A planting unit of about 175 kg hangs from four swinging links, and each link's end turns on one of these pivots, fixed to the unit's 6 mm steel side plate. With the plate's outer face as datum, the plate has a 20.2 mm hole, and the link's flanged bush begins 46.5 mm out, is 11.5 mm long, 20.05 mm in bore and 30 mm over its flange; the link must be kept from sliding off but stay free to turn about 36 degrees. In the worst case one pivot takes the whole 1.7 kN, in dust and wet soil. Yearly need: 160.

The link runs well out from a thin plate, so the pivot is a short cantilever. It is turned from S355 and welded in. A 20 mm spigot, 6 mm long, locates it in the plate's hole, and a 32 mm body carries the load out to the bush.

With 1.7 kN at the link's middle, 53 mm out, the body sees 90 N m, or 28 MPa. The thick body also spreads that moment over more of the 6 mm plate.

At 46.5 mm a shoulder meets the bush's flange. The journal is 19.94 mm, which leaves about 0.1 mm in the bush, and 11.9 mm long. It therefore stands 0.4 mm beyond the bush, so a washer bolted against its end keeps the link on without pinching it. The end is tapped M10, 24 mm deep, for that bolt.

The journal is masked when the frame is powder coated, because paint would fill the running clearance.

The part in CadQuery (millimetres):

```python
"""Unit pin."""

import cadquery as cq

LINK_Y = 578
LINK_T = 10
UNIT_Y = 530
UNIT_T = 6

plate_y = UNIT_Y
plate_t = UNIT_T

shoulder_z, end = LINK_Y - 1.5 - plate_y, LINK_Y + LINK_T + 0.4 - plate_y
pin = (
    cq.Workplane("XZ")
    .polyline([
        (0, -plate_t),
        (10 - 1, -plate_t), (10, -plate_t + 1),
        (10, 0),
        (16 - 1, 0), (16, 1),
        (16, shoulder_z - 0.5), (16 - 0.5, shoulder_z),
        (9.97, shoulder_z),
        (9.97, end - 0.8), (9.97 - 0.8, end),
        (5 + 0.5, end), (5, end - 0.5),
        (5, end - 24),
        (0, end - 24),
    ])
    .close()
    .revolve(360, (0, 0, 0), (0, 1, 0))
)

result = pin
```
